- Body of a level linear-motor stage, 880 mm between its end plates; 200 a year. Low weight and little cutting matter.
- Datum: underside, middle of length and width.
- Two 12 mm guide rails at ±36, seated 30 up, M3 every 25 mm, needing a straight edge. Their blocks are 27 wide and run 3 above the seats.
- Three magnet plates, 288 x 45, end to end, seated 8 up: M3 every 48 mm at ±18.5, and a 4 mm pin at (-48, -18.5) from each middle.
- A 44 mm wide motor runs between the rails, down to 17 up.
- Scale tape, 10 wide, on the front face, 52.5 out and centred 41 up.
- Machine bed: M5 on a 100 x 70 grid, two 5 mm pins 600 apart. The M5 screws also earth the base.
- End plates: M5 at (±46, 6.5) and (±28.5, 25), 4 mm pins at (±48.5, 16). A crash pushes each outward with 7.5 kN, 50 up.
- M3 square nuts slide along both sides, 25 up.

Everything here runs lengthwise, so the base is a 6063-T6 extrusion, sawn, milled and anodised. The threads are masked from the anodising, which would insulate the base from the screws that earth it. A solid bar of 105 x 46 x 880 mm would weigh 11.5 kg and mostly become chips.

A hollow of about 220 mm² under each rail saves 0.5 kg a side. It leaves 8 mm of metal above for the rail screws and 8 mm below for the bed screws.

The seats are milled after extrusion. A 1.5 mm shoulder outside each rail gives it its straight edge. The magnet plates lie in a seat 45.2 wide and 0.5 deep. The side walls thin to 2 mm at the top, where the front one carries the tape. Nut slots have a 3.6 mm mouth and are 6 mm wide behind it.

In a crash each upper end screw pulls with 7,500 × 50 / (2 × (25 + 6.5²/25)) = 7.0 kN, so the end holes are threaded 15 mm deep.

The part in FreeCAD (millimetres):

```python
"""Base."""

import FreeCAD as App
import Part
from FreeCAD import Vector

SIDES = (-1, 1)
PITCH = {3: 0.5, 4: 0.7, 5: 0.8}
RUN_OUT = 3  # pitches drilled past a blind thread
LEAD_IN = 0.3
DOWEL_D = 4
DOWEL_DEPTH = 7
RAIL_W = 12
RAIL_PITCH, RAIL_HOLES = 25, 35
RAIL_Y, RAIL_Z = 36, 30
BASE_L, BASE_W, BASE_H = 880, 105, 46
BASE_WALL, BASE_CHAMFER, DIE_R = 2, 1.5, 0.4
SHOULDER_H = 1.5
CHANNEL_W, CHANNEL_CHAMFER = 47, 2.5
TRACK_Z, SEAT_DEPTH, SEAT_PLAY = 8, 0.5, 0.2  # milled seat of the magnet track
NUT_SLOT_Z, NUT_MOUTH = 25, 3.6
NUT_LIP, NUT_W, NUT_DEPTH = 1.8, 6, 4.5  # T-slot for DIN 562 M3 square nuts
CHAMBER = [(27.5, 8), (41, 8), (45, 12), (45, 22), (33, 22), (27.5, 16.5)]  # hollow under each rail
CHAMBER_R = 2
FOOT_PITCH, FOOT_ROWS, FOOT_SPAN = 100, 9, 70  # M5 mounting holes in the underside
FOOT_PIN_D, FOOT_PIN_SPAN, FOOT_PIN_DEPTH = 5, 600, 5  # H7 dowel holes in the underside
END_SCREWS = [(s * y, z) for s in SIDES for y, z in ((46, 6.5), (28.5, 25))]  # M5
END_DOWELS = [(s * 48.5, 16) for s in SIDES]
END_THREAD = 15
POLE_PITCH, POLES, PLATES = 12, 24, 3
PLATE_L = POLE_PITCH * POLES
PLATE_W = 45
TRACK_PITCH, TRACK_SPAN = 4 * POLE_PITCH, 37
PLATE_PIN = (-TRACK_PITCH, -TRACK_SPAN / 2)  # off both middle lines, so that a plate cannot go down turned round
TRACK_PIN_DEPTH = 6


def row(count, pitch):
    """Evenly spaced places about zero."""
    return [(k - (count - 1) / 2) * pitch for k in range(count)]


def grid(xs, ys):
    return [(x, y) for x in xs for y in ys]


RAIL_SCREWS = grid(row(RAIL_HOLES, RAIL_PITCH), row(2, 2 * RAIL_Y))
PLATE_SCREWS = grid(row(PLATE_L // TRACK_PITCH, TRACK_PITCH), row(2, TRACK_SPAN))
TRACK_SCREWS = [(at + x, y) for at in row(PLATES, PLATE_L) for x, y in PLATE_SCREWS]
TRACK_PINS = [(at + PLATE_PIN[0], PLATE_PIN[1]) for at in row(PLATES, PLATE_L)]
FOOT_SCREWS = grid(row(FOOT_ROWS, FOOT_PITCH), row(2, FOOT_SPAN))
FOOT_PINS = grid(row(2, FOOT_PIN_SPAN), [0])


def tap_drill(d):
    return d - PITCH[d]


def drill_depth(d, thread):
    return thread + RUN_OUT * PITCH[d]


def blind_thread(d, thread):
    """The room of a blind tapped hole, down from its mouth."""
    depth = drill_depth(d, thread)
    room = Part.makeCylinder(d / 2, thread, Vector(0, 0, -thread))
    return room.fuse(Part.makeCylinder(tap_drill(d) / 2, depth - thread, Vector(0, 0, -depth)))


def dowel_hole(d, depth):
    """The room of a dowel hole with its lead-in, down from its mouth."""
    room = Part.makeCylinder(d / 2, depth - LEAD_IN, Vector(0, 0, -depth))
    return room.fuse(Part.makeCone(d / 2, d / 2 + LEAD_IN, LEAD_IN, Vector(0, 0, -LEAD_IN)))


def placed(shape, position, rotation=App.Rotation()):
    return shape.transformed(App.Placement(position, rotation).toMatrix())


def bar(points):
    """A (y, z) profile extruded over the length of the base."""
    corners = [Vector(-BASE_L / 2, y, z) for y, z in points]
    return Part.Face(Part.makePolygon(corners + corners[:1])).extrude(Vector(BASE_L, 0, 0))


def long_edges(shape):
    return [e for e in shape.Edges if e.Length > BASE_L - 1]


def base_section():
    """The outline of the base's cross-section."""
    side, shoulder_y = BASE_W / 2, RAIL_Y + RAIL_W / 2
    wall_y, channel_y, seat_y = side - BASE_WALL, CHANNEL_W / 2, (PLATE_W + SEAT_PLAY) / 2
    half = [
        (side - BASE_CHAMFER, 0),
        (side, BASE_CHAMFER),
        # nut slot
        (side, NUT_SLOT_Z - NUT_MOUTH / 2),
        (side - NUT_LIP, NUT_SLOT_Z - NUT_MOUTH / 2),
        (side - NUT_LIP, NUT_SLOT_Z - NUT_W / 2),
        (side - NUT_DEPTH, NUT_SLOT_Z - NUT_W / 2),
        (side - NUT_DEPTH, NUT_SLOT_Z + NUT_W / 2),
        (side - NUT_LIP, NUT_SLOT_Z + NUT_W / 2),
        (side - NUT_LIP, NUT_SLOT_Z + NUT_MOUTH / 2),
        (side, NUT_SLOT_Z + NUT_MOUTH / 2),
        # wall, shoulder and rail seat
        (side, BASE_H),
        (wall_y, BASE_H),
        (wall_y, RAIL_Z + SHOULDER_H),
        (shoulder_y, RAIL_Z + SHOULDER_H),
        (shoulder_y, RAIL_Z),
        # channel and seat of the magnet track
        (channel_y + CHANNEL_CHAMFER, RAIL_Z),
        (channel_y, RAIL_Z - CHANNEL_CHAMFER),
        (channel_y, TRACK_Z + SEAT_DEPTH),
        (seat_y, TRACK_Z + SEAT_DEPTH),
        (seat_y, TRACK_Z),
    ]
    return half + [(-y, z) for y, z in reversed(half)]


end_thread = blind_thread(5, END_THREAD)
chamber_floor, chamber_roof = min(z for _, z in CHAMBER), max(z for _, z in CHAMBER)

base = bar(base_section())
slot_edges = [
    e
    for e in long_edges(base)
    if abs(e.CenterOfMass.y) > BASE_W / 2 - NUT_DEPTH - 0.01 and abs(e.CenterOfMass.z - NUT_SLOT_Z) < NUT_W
]
base = base.makeFillet(DIE_R, slot_edges)
for s in SIDES:
    chamber = bar([(s * y, z) for y, z in CHAMBER])
    base = base.cut(chamber.makeFillet(CHAMBER_R, long_edges(chamber)))

holes = [Part.makeCylinder(3 / 2, RAIL_Z - chamber_roof, Vector(x, y, chamber_roof)) for x, y in RAIL_SCREWS]
holes += [Part.makeCylinder(3 / 2, TRACK_Z, Vector(x, y, 0)) for x, y in TRACK_SCREWS]
track_pin = dowel_hole(DOWEL_D, TRACK_PIN_DEPTH)
holes += [placed(track_pin, Vector(x, y, TRACK_Z)) for x, y in TRACK_PINS]

holes += [Part.makeCylinder(5 / 2, chamber_floor, Vector(x, y, 0)) for x, y in FOOT_SCREWS]
foot_pin = dowel_hole(FOOT_PIN_D, FOOT_PIN_DEPTH)
upward = App.Rotation(Vector(1, 0, 0), 180)
holes += [placed(foot_pin, Vector(x, y, 0), upward) for x, y in FOOT_PINS]

end_dowel = dowel_hole(DOWEL_D, DOWEL_DEPTH)
for s in SIDES:
    inward = App.Rotation(Vector(0, 1, 0), s * 90)
    holes += [placed(end_thread, Vector(s * BASE_L / 2, y, z), inward) for y, z in END_SCREWS]
    holes += [placed(end_dowel, Vector(s * BASE_L / 2, y, z), inward) for y, z in END_DOWELS]

result = base.cut(holes)
Part.show(result)
```
